This arm carries a drone's rotor motor 126 mm from a vertical hinge and folds 128.4° by hand; 100,000 are needed a year, for outdoor use. From the hinge axis at the root's underside, x outward and z up: a 6 mm pin passes through, a 15.6 mm steel shim supports the root at z 0, an 11.6 mm face cam with two 0.9 mm ridges and 30° flanks, set half-way through the fold, presses down with 54 N, the hull leaves z −1.3 to 8.8, and its open stop meets the flank 6.9 mm off centre at x 7.8 to 13, clockwise on a left arm and anticlockwise on a right one. Its folded stop, the body's tail corner, meets the foot of the pod. The 23.6 mm motor sits at z 3.2 on three M2 screws on a 12 mm circle, a leg below takes four 1.7 mm screws at 9.1 mm radius and z −3.3, a lamp shines outward through 140° between them, three 1.1 mm leads, a lamp pair and a coaxial lead run to the hinge, and the rotor gives 2.8 N upward. A strip closes the beam from below on three 1.7 mm screws at x 11.5, 61.5 and 107.5, its seats 2.5 mm above the beam's underside; the lamp's board hangs on one more, on the motor's axis at z −1.2.

Leads must lie inside and the mould should open straight, so the arm is a channel open below, 13.8 × 8 mm with 1.2 mm walls. Glass-filled nylon gives stiffness at that wall. Near the root the plain beam sees 2.8 N × 112 mm = 314 N·mm; with a second moment of about 196 mm⁴ that is about 9 MPa. The root, cut by its pocket and cable way, needs its own test.

The root is a 16 mm round, 8.5 mm high, with a 6.25 mm bore. Its cam pocket has notches for open and folded, each 8° past the stop, so the cam rests on a flank and presses the arm home. The cable way runs round the bore from below.

The beam droops 3° to a pod 26.8 mm across and 16 mm high. A 1.6 mm floor carries the motor and has a window for the leads. Below it are bosses for the leg and lamp board, and the lamp's opening, whose edges lean 3° where the mould halves shut on each other.

The part in build123d (millimetres):

```python
"""Front arm."""

import math
from typing import NamedTuple
from build123d import *

THIN = 1.2  # the arm's walls
DRAFT = 1.0
SHELL_DRAFT = 0.7  # deep shells
SHUT_OFF = 3.0  # edges of openings, where the cavity shuts on the core
RIB = 1.0
THIN_COVE = THIN / 2
FAR = 150  # cutters reach this far


class Screw(NamedTuple):
    """A thread-forming screw, with the holes and bosses that take it."""
    d: float
    pilot: float
    clear: float
    sink: float  # counterbore for its head
    boss: float


SHELL_SCREW = Screw(1.7, 1.3, 1.9, 3.5, 4.0)


class Arm(NamedTuple):
    """y, z and angle only place the arm on the craft, in the craft's coordinates; the part is drawn from its own hinge, along +x."""
    y: float  # of its hinge
    z: float  # underside of its root
    angle: float  # left arm, from +x
    fold: float  # left arm, about +z
    length: float
    offset: float  # of the pod, sideways
    droop: float
    root: float  # height of the root
    screws: tuple  # places of the strip's screws along it


FRONT = Arm(-44.5, 47, -38, 128.4, 126, 0, 3, 8.5, (11.5, 61.5, 107.5))
REAR = Arm(55.6, 13.1, 32, -120, 118.5, 4.5, 3.5, 13.1, (11.5, 55.8, 99))
BEAM_W, BEAM_H, BEAM_KNEE = 13.8, 8, 10  # the beam's underside is level with the root at BEAM_KNEE
STRIP_BOSS = 2.5
ROOT_R, WEB_Z = 8, 3  # the leads pass below WEB_Z
PIN_D = 6
PIN_PLAY = 0.25
CHANNEL_Z, NOTCH_Z = 2.8, 4.6  # roof of the cable way, and floor of the cam's pocket
CAM_D = 11.6
CAM_LIFT = 0.9
CAM_FLANK = 30
CAM_TRACK = 4.5
CAM_BIAS = 8
STOP_RELIEF = (5, 14, BEAM_W / 2 - 0.3)
STOP_Z = WEB_Z + 0.2
HEEL = 2.8  # of the root's rim, between its two cable gates: on it the spring and the weight of the arm with its motor, propeller and leg hold down 3.5 N of thrust
CABLE_GATE = [(-5.5, HEEL / 2), (-3.7, 4.4), (-6.5, 7.7), (-10, HEEL / 2)]
POD_R, POD_BORE, POD_H, POD_SEAT, POD_FLOOR = 13.4, 12.1, 16, 9, 1.6
PLUG_WINDOW, PLUG_WINDOW_ARC = (7.4, 11.7), 50
LAMP_ARC = 140
LEG_SCREW_R, LEG_SCREW_ANGLES = 9.1, (50, 140, 220, 310)
POD_BLEND = 1.5
FINGER_AT = (5, 9.1)
FINGER_W = 2.6
FINGER_PLAY = 0.1
LAMP_HANG = 2.8
MOTOR_PCD = 12


def slope(degrees):
    return math.tan(math.radians(degrees))


def polar(r, degrees):
    return r * math.cos(math.radians(degrees)), r * math.sin(math.radians(degrees))


def oblong(x0, x1, y0, y1, r=0):
    return [(x0, y0, r), (x1, y0, r), (x1, y1, r), (x0, y1, r)]


def ring(corners, z=0.0, inset=0.0):
    """The outline through anticlockwise corners at height z, moved inward by inset (one value, or one a side)."""
    count = len(corners)
    insets = inset if isinstance(inset, list) else [inset] * count
    spots = [Vector(c[0], c[1], z) for c in corners]
    ways = [(spots[(k + 1) % count] - spots[k]).normalized() for k in range(count)]
    bends = []
    for k, corner in enumerate(corners):
        a, b = ways[k - 1], ways[k]
        turn = a.cross(b).Z
        spot = spots[k] + (b * insets[k - 1] - a * insets[k]) / turn
        if len(corner) < 3 or not corner[2]:
            bends.append((spot,))
            continue
        r = max(corner[2] - math.copysign(1, turn) * (insets[k - 1] + insets[k]) / 2, 0.3)
        half = math.acos(a.dot(b)) / 2
        bends.append((spot - a * r * math.tan(half), spot + (b - a).normalized() * r * (1 / math.cos(half) - 1), spot + b * r * math.tan(half)))
    edges = []
    for bend, following in zip(bends, bends[1:] + bends[:1]):
        if len(bend) == 3:
            edges.append(Edge.make_three_point_arc(*bend))
        edges.append(Edge.make_line(bend[-1], following[0]))
    return Wire(edges)


def stacked(*rings):
    return Solid.make_loft(list(rings), ruled=True)


def tapered(corners, z0, z1, true_at, lean=DRAFT, inset=0.0):
    """A prism whose sides lean in going up (out, if lean is negative), at its true size at one height."""
    leans = lean if isinstance(lean, list) else [lean] * len(corners)
    return stacked(*(ring(corners, z, [inset / math.cos(math.radians(a)) + (z - true_at) * slope(a) for a in leans]) for z in (z0, z1)))


def cone(d0, d1, z0, z1, at=(0, 0)):
    plane = Plane((at[0], at[1], z0), x_dir=(1, 0, 0), z_dir=(0, 0, math.copysign(1, z1 - z0)))
    return Solid.make_cylinder(d0 / 2, abs(z1 - z0), plane) if d0 == d1 else Solid.make_cone(d0 / 2, d1 / 2, abs(z1 - z0), plane)


def rod(d, z0, z1, at=(0, 0)):
    return cone(d, d, z0, z1, at)


def peg(d, tip, root, at=(0, 0), lean=SHELL_DRAFT):
    """A boss, or the pin that forms a hole: d across at its tip, drafted toward its root."""
    return cone(d, d + 2 * abs(root - tip) * slope(lean), tip, root, at)


def rib(a, b, tip, root, t=RIB):
    """A rib from a to b, t thick at its free edge and drafted toward its root."""
    way = Vector(b[0] - a[0], b[1] - a[1])
    blade = tapered(oblong(0, way.length, -t / 2, t / 2), min(tip, root), max(tip, root), tip, math.copysign(SHELL_DRAFT, tip - root))
    return Pos(a[0], a[1]) * Rot(0, 0, math.degrees(math.atan2(way.Y, way.X))) * blade


def turned(profile, arc=360):
    """A profile of (r, z) revolved about z, centred on +x if it is only a sector."""
    face = Face(Wire.make_polygon([(r, 0, z) for r, z in profile]))
    return Solid.revolve(face if arc == 360 else face.rotate(Axis.Z, -arc / 2), arc, Axis.Z)


def sector(r0, r1, z0, z1, arc=360):
    return turned([(r0, z0), (r1, z0), (r1, z1), (r0, z1)], arc)


def pilot_hole(screw, at, mouth, floor):
    """A pilot with its lead-in."""
    way = math.copysign(1, floor - mouth)
    return Pos(*at) * turned([(0, mouth - way * 0.1), (screw.pilot / 2 + 0.35, mouth - way * 0.1), (screw.pilot / 2, mouth + way * 0.25), (screw.pilot / 2, floor), (0, floor)])


def coved(room, r, way):
    """A room, rounded where its walls meet its roof (way 1) or its floor (-1)."""
    lid = max((face for face in room.faces() if way * face.normal_at().Z > 0.7), key=lambda face: face.area)
    return room.fillet(r, lid.edges())


ALONG_X = Plane.YZ.location  # lays a shape built along z along +x: its x and y become y and z


def underside(arm, x):
    """Height of the beam's underside over that of the root."""
    return (BEAM_KNEE - x) * slope(arm.droop)


def pod_z(arm):
    return round(underside(arm, arm.length - 6), 1)


def pod_in_arm(arm, side=1):
    return Pos(arm.length, side * arm.offset, pod_z(arm))


def beam(arm, x0, x1, half, z0, z1, edge=0.0, lean=DRAFT):
    """A length of the drooping beam, from z0 to z1 over its underside."""
    top = half - (z1 - z0) * slope(lean)
    section = [(-half, z0), (half, z0), (top, z1, edge), (-top, z1, edge)]
    return Solid.extrude(Face(Pos(x0, 0, underside(arm, x0)) * ALONG_X * ring(section)), (x1 - x0, 0, underside(arm, x1) - underside(arm, x0)))


def lamp_window(inset=0.0):
    """The wedge that the front pod's window takes, widening downward, in the pod's coordinates."""
    ceiling = POD_SEAT - POD_FLOOR
    wedge = [(0, 0), *(polar(2 * POD_R, a) for a in (-LAMP_ARC / 2, 0, LAMP_ARC / 2))]
    return tapered(wedge, -2, ceiling, ceiling, SHUT_OFF, inset)


def arm_rooms(arm):
    """What opens downward: the cable way round the pin, the beam's channel and the pod's lamp room."""
    inside, lean, bore = BEAM_W / 2 - THIN, (CHANNEL_Z + 2) * slope(DRAFT), (PIN_D + PIN_PLAY) / 2 + 1.1
    pod, gate = pod_in_arm(arm), tapered(CABLE_GATE, -2, CHANNEL_Z, 0)
    rooms = [turned([(bore, -2), (ROOT_R - 1.05, -2), (ROOT_R - 1.05 - lean, CHANNEL_Z), (bore + lean, CHANNEL_Z)]),
             gate, gate.mirror(Plane.XZ), tapered(oblong(bore + 0.1, ROOT_R + 2, 0.05 - inside, inside - 0.05), -2, WEB_Z, 0),
             (beam(arm, 4.2, arm.length - 3, inside + 2 * slope(DRAFT), -2, BEAM_H - THIN, THIN_COVE) & tapered(oblong(ROOT_R + 0.2, FAR, -ROOT_R, ROOT_R), -FAR / 10, BEAM_H + 1, 0)) - pod * rod(2 * POD_BORE - 1, -3, 12),
             pod * coved(peg(2 * POD_BORE - 0.25, POD_SEAT - POD_FLOOR, -2, lean=DRAFT), THIN_COVE, 1)]
    relief = tapered(oblong(*STOP_RELIEF, ROOT_R + 1), -2, STOP_Z, 0)
    rooms += [relief, relief.mirror(Plane.XZ)]
    if arm is FRONT:
        rooms.append(pod * (lamp_window() & (peg(2 * POD_R + 2, POD_SEAT, -3, lean=SHUT_OFF) - rod(2 * POD_BORE - 2, -4, POD_H))))
    return rooms


def cam_ridges(r0, r1):
    """Two ridges along x, hanging from z = 0. They widen with the radius, so that their flanks bear all along."""
    foot = 0.3 + (CAM_LIFT + 0.1) / slope(CAM_FLANK)
    section = [(-0.3, -CAM_LIFT), (0.3, -CAM_LIFT), (foot, 0.1), (-foot, 0.1)]
    ridge = ALONG_X * stacked(*(ring([(y * r / CAM_TRACK, z) for y, z in section], r) for r in (r0, r1)))
    return [ridge, Rot(0, 0, 180) * ridge]


arm = FRONT

pod, ceiling = pod_in_arm(arm), POD_SEAT - POD_FLOOR
with BuildPart() as link:
    add(beam(arm, 3.5, arm.length - 6, BEAM_W / 2, 0, BEAM_H, 1))
    add(pod * cone(2 * POD_R, 2 * (POD_R - POD_H * slope(SHELL_DRAFT)), 0, POD_H))
    fillet(link.edges(Select.NEW).filter_by(lambda edge: edge.center().Z > pod_z(arm) + 2), POD_BLEND)
    add(cone(2 * ROOT_R, 2 * (ROOT_R - arm.root * slope(DRAFT)), 0, arm.root))
    add(arm_rooms(arm), mode=Mode.SUBTRACT)
    add(pod * coved(peg(2 * POD_BORE, POD_SEAT, POD_H + 1), THIN_COVE, -1), mode=Mode.SUBTRACT)
    # a web behind the stop's face, and bosses for the strip, the lamp board and the leg
    add(rib((arm.screws[0], THIN / 2 - BEAM_W / 2), (arm.screws[0], BEAM_W / 2 - THIN / 2), WEB_Z + 0.1, BEAM_H - THIN / 2, THIN))
    for x in arm.screws:
        add(peg(SHELL_SCREW.boss, underside(arm, x) + STRIP_BOSS, underside(arm, x) + BEAM_H - THIN / 2, (x, 0)))
        add(pilot_hole(SHELL_SCREW, (x, 0), underside(arm, x) + STRIP_BOSS, underside(arm, x) + STRIP_BOSS + 4.55), mode=Mode.SUBTRACT)
    add(pod * peg(SHELL_SCREW.boss - 0.2, ceiling - LAMP_HANG, ceiling + 0.5))
    add(pod * pilot_hole(SHELL_SCREW, (0, 0), ceiling - LAMP_HANG, POD_SEAT + 0.1), mode=Mode.SUBTRACT)
    for angle in LEG_SCREW_ANGLES if arm is FRONT else ():
        add(pod * peg(SHELL_SCREW.boss - 0.2, STRIP_BOSS, ceiling + 0.5, polar(LEG_SCREW_R, angle)))
        add(pod * pilot_hole(SHELL_SCREW, polar(LEG_SCREW_R, angle), STRIP_BOSS, STRIP_BOSS + 4.8), mode=Mode.SUBTRACT)
    # motor seat: three M2 on a 12 circle, and a window that passes the leads with their crimps on, which then go into the plug
    add(pod * Rot(0, 0, 180) * sector(*PLUG_WINDOW, ceiling - THIN_COVE, POD_SEAT + THIN_COVE, PLUG_WINDOW_ARC), mode=Mode.SUBTRACT)
    with BuildSketch(Plane(pod).offset(POD_SEAT + 0.1)):
        with PolarLocations(MOTOR_PCD / 2, 3):
            Circle(1.1)
        if arm is REAR:  # not cut here: only the rear arm's pod has a snap-on cap, whose fingers need windows
            with Locations([(FINGER_AT[0], way * (FINGER_AT[1] + FINGER_PLAY - 1)) for way in (1, -1)]):
                Rectangle(FINGER_W + 0.5, 2)
    extrude(amount=-POD_FLOOR - 0.2, mode=Mode.SUBTRACT)
    # the cam's pocket, its notches for open and folded, and the bore
    add(peg(CAM_D + 0.4, NOTCH_Z, arm.root + 1), mode=Mode.SUBTRACT)
    notches = [ridge & rod(CAM_D + 0.3, -2, 1) for ridge in cam_ridges(PIN_D / 2 - 0.5, CAM_D)]
    add([Pos(0, 0, NOTCH_Z) * Rot(0, 0, way * (abs(arm.fold) / 2 + CAM_BIAS)) * notch for way in (1, -1) for notch in notches], mode=Mode.SUBTRACT)
    add(peg(PIN_D + PIN_PLAY, 0, NOTCH_Z + 1, lean=0.55), mode=Mode.SUBTRACT)

result = link.part
```
